This is the fixed upper jaw of an eyelash curler. Its lower edge presses the lashes into a soft pad, and it ties together the tops of two posts.

Origin: under the floor of the shut lower jaw, midway between the posts; x forward, z up. The posts are 2.3 mm wire at y = ±16 mm, leaning 14° forward from about x = 0, and end at z = 8.0 mm. The pad's top is at z = 3.5 mm, on a 20 mm radius about x = -10.8 mm. The edge should sink 0.8 mm into it. The pad's channel is 2.7 mm wide inside, with walls to z = 2.5 mm that drop to 1.3 mm round the posts.

At least 25 mm of lash line must lie free between the ends. A hard squeeze lifts the plate with 39 N and draws the posts towards each other. The edge must not cut lashes. Damp use; 500,000 a year.

I make the plate as an upright band of 0.8 mm S355 strip, curved to the pad's 20 mm radius. On edge it is stiff against the lift, and 0.8 mm still leaves nearly 1 mm each side inside the channel. The smooth working edge lies at z = 2.7 mm; the top edge is scalloped.

At each end the band turns into a web that passes inside the post, leaving 28 mm free for lashes. The lift acts about 6 mm ahead of the posts at that height, so each web carries 19.5 × 6 = 117 N·mm on a depth of 4.4 mm, only about 45 MPa.

The web ends in a tab 4.5 mm high, curled 210° round the post with a 2.4 mm bore that slides on easily. Spot welds then hold it against the lift and let the band keep the posts apart.

The outline is blanked, then curled and curved on a multi-slide. Tumbling takes the burr off the working edge, and nickel and chrome follow after welding.

The model, in CadQuery:

```python
"""Upper plate, with its origin under the floor of the shut lower jaw.

POST_BASE, EYE, tip() and jaw() are measured from the tool's pivot instead, where a lever turns and lifts the lower jaw through a link.
"""

from math import atan2, cos, degrees, pi, radians, sin, sqrt, tan
import cadquery as cq

WIRE = 2.3
POST_Y, POST_FOOT, POST_L, POST_LEAN = 16, 20.5, 20, 7
LEVER_OPEN = 20  # degrees that the lever's tip points below the pivot when the jaws are open
CRANK_ARM = 12.5
JAW_R, JAW_APEX, JAW_TILT = 20, 9.2, 9
JAW_CENTRE = JAW_APEX - JAW_R
EYE_OPEN = 3.7  # up the posts from their feet
CARRIER_T = 0.6
PAD_H = 2.9
INDENT = 0.8
PLATE_T, CORNER_R, BAND_ANGLE = 0.8, 0.9, 42  # the band also holds the posts apart under a squeeze
SCALLOP_PITCH, CREST_R, VALLEY_R = 14, 5, 1  # degrees from crest to crest
TOP_EDGE = (5.6, 6.3, 5.4, 6.1, 5, 5.5, 4.6)  # heights of valleys and crests in turn, from the middle outward
TAB_H, TAB_DOWN, CURL_ANGLE, TAB_TAIL = 4.5, 0.9, 210, 0.9  # the post stands TAB_DOWN above its tab
CURL_BORE = WIRE + 0.1  # slides over the post; the welding electrodes close it
SWING_SHUT = 41
POST_BASE = cq.Vector(0, 0, POST_FOOT)
POST_AXIS = cq.Location(POST_BASE, cq.Vector(0, 1, 0), POST_LEAN)
POST_UP = cq.Vector(sin(radians(POST_LEAN)), 0, cos(radians(POST_LEAN)))
EYE = POST_BASE + POST_UP * EYE_OPEN


def tip(swing):
    """The link's hole in the lever."""
    angle = radians(swing - LEVER_OPEN)
    return cq.Vector(-CRANK_ARM * cos(angle), 0, CRANK_ARM * sin(angle))


def jaw(swing):
    """Where the lower jaw stands."""
    rod, to_tip = EYE - tip(0), tip(swing) - POST_BASE
    along = to_tip.dot(POST_UP)
    eye = POST_BASE + POST_UP * (along + sqrt(rod.Length**2 - to_tip.Length**2 + along**2))
    swung = eye - tip(swing)
    rock = degrees(atan2(swung.x, swung.z) - atan2(rod.x, rod.z))
    return cq.Location(eye, cq.Vector(0, 1, 0), rock - JAW_TILT) * cq.Location((0, 0, -CARRIER_T / 2))


def polar(centre, radius, angle):
    """A point on a circle, the angle in radians."""
    return centre[0] + radius * cos(angle), centre[1] + radius * sin(angle)


SHUT = jaw(SWING_SHUT)
EDGE_Z = CARRIER_T + PAD_H - INDENT  # the plate's working edge
CURL_R = (CURL_BORE + PLATE_T) / 2
TAB = SHUT.inverse * POST_AXIS * cq.Location((0, POST_Y, POST_L - TAB_DOWN - TAB_H))
TAB_FOOT, TAB_HEAD = TAB.toTuple()[0], (TAB * cq.Location((0, 0, TAB_H))).toTuple()[0]
WEB_Y, BAND = POST_Y - CURL_R, radians(BAND_ANGLE)
SET_BACK = (CORNER_R + PLATE_T / 2) * tan(radians(90 - BAND_ANGLE) / 2)
LAND = (WEB_Y - JAW_R * sin(BAND)) / cos(BAND) - SET_BACK
WEB_X = JAW_CENTRE + JAW_R * cos(BAND) - (LAND + SET_BACK) * sin(BAND) - SET_BACK

# band, with its bend into the web
centre = (JAW_CENTRE, 0)
bend = (WEB_X, WEB_Y - CORNER_R - PLATE_T / 2)
bend_mid = (BAND + pi / 2) / 2
inner, outer = JAW_R - PLATE_T / 2, JAW_R + PLATE_T / 2
band = (
    cq.Workplane("XY", origin=(0, 0, EDGE_Z))
    .moveTo(*polar(centre, inner, 0))
    .threePointArc(polar(centre, inner, BAND / 2), polar(centre, inner, BAND))
    .lineTo(*polar(bend, CORNER_R, BAND))
    .threePointArc(polar(bend, CORNER_R, bend_mid), (WEB_X, WEB_Y - PLATE_T / 2))
    .lineTo(WEB_X, WEB_Y + PLATE_T / 2)
    .threePointArc(polar(bend, CORNER_R + PLATE_T, bend_mid), polar(bend, CORNER_R + PLATE_T, BAND))
    .lineTo(*polar(centre, outer, BAND))
    .threePointArc(polar(centre, outer, BAND / 2), polar(centre, outer, 0))
    .close()
    .extrude(max(TOP_EDGE))
)

# scallops
edge = [(JAW_R * sin(radians(k * SCALLOP_PITCH / 2)), EDGE_Z + TOP_EDGE[abs(k)]) for k in range(-1, len(TOP_EDGE))]
scallops = (
    cq.Workplane("YZ", origin=(JAW_APEX + PLATE_T, 0, 0))
    .polyline([*edge, (POST_Y, edge[-1][1]), (POST_Y, JAW_R), (edge[0][0], JAW_R)])
    .close()
    .extrude(-JAW_R)
)
for radius, corners in ((VALLEY_R, edge[1::2]), (CREST_R, edge[2::2])):
    scallops = (
        scallops.edges("|X")
        .filter(lambda e: any(abs(e.Center().y - y) < 0.01 for y, _ in corners))
        .fillet(radius)
    )

# web
web = (
    cq.Workplane("XZ", origin=(0, WEB_Y, 0))
    .polyline([
        (WEB_X, EDGE_Z),
        (WEB_X, EDGE_Z + TOP_EDGE[-1]),
        (TAB_HEAD[0], TAB_HEAD[2]),
        (TAB_FOOT[0], TAB_FOOT[2]),
    ])
    .close()
    .extrude(PLATE_T / 2, both=True)
)

# tab, curled round the post
curl_mid, curl_end = radians(-90 - CURL_ANGLE / 2), radians(-90 - CURL_ANGLE)
bore_r, back_r = CURL_R - PLATE_T / 2, CURL_R + PLATE_T / 2
tab = (
    cq.Workplane(cq.Plane(TAB))
    .moveTo(0, -back_r)
    .threePointArc(polar((0, 0), back_r, curl_mid), polar((0, 0), back_r, curl_end))
    .line(TAB_TAIL * sin(curl_end), -TAB_TAIL * cos(curl_end))
    .line(-PLATE_T * cos(curl_end), -PLATE_T * sin(curl_end))
    .lineTo(*polar((0, 0), bore_r, curl_end))
    .threePointArc(polar((0, 0), bore_r, curl_mid), (0, -bore_r))
    .close()
    .extrude(TAB_H)
)

result = band.cut(scallops).union(web).union(tab).mirror("XZ", union=True)
```
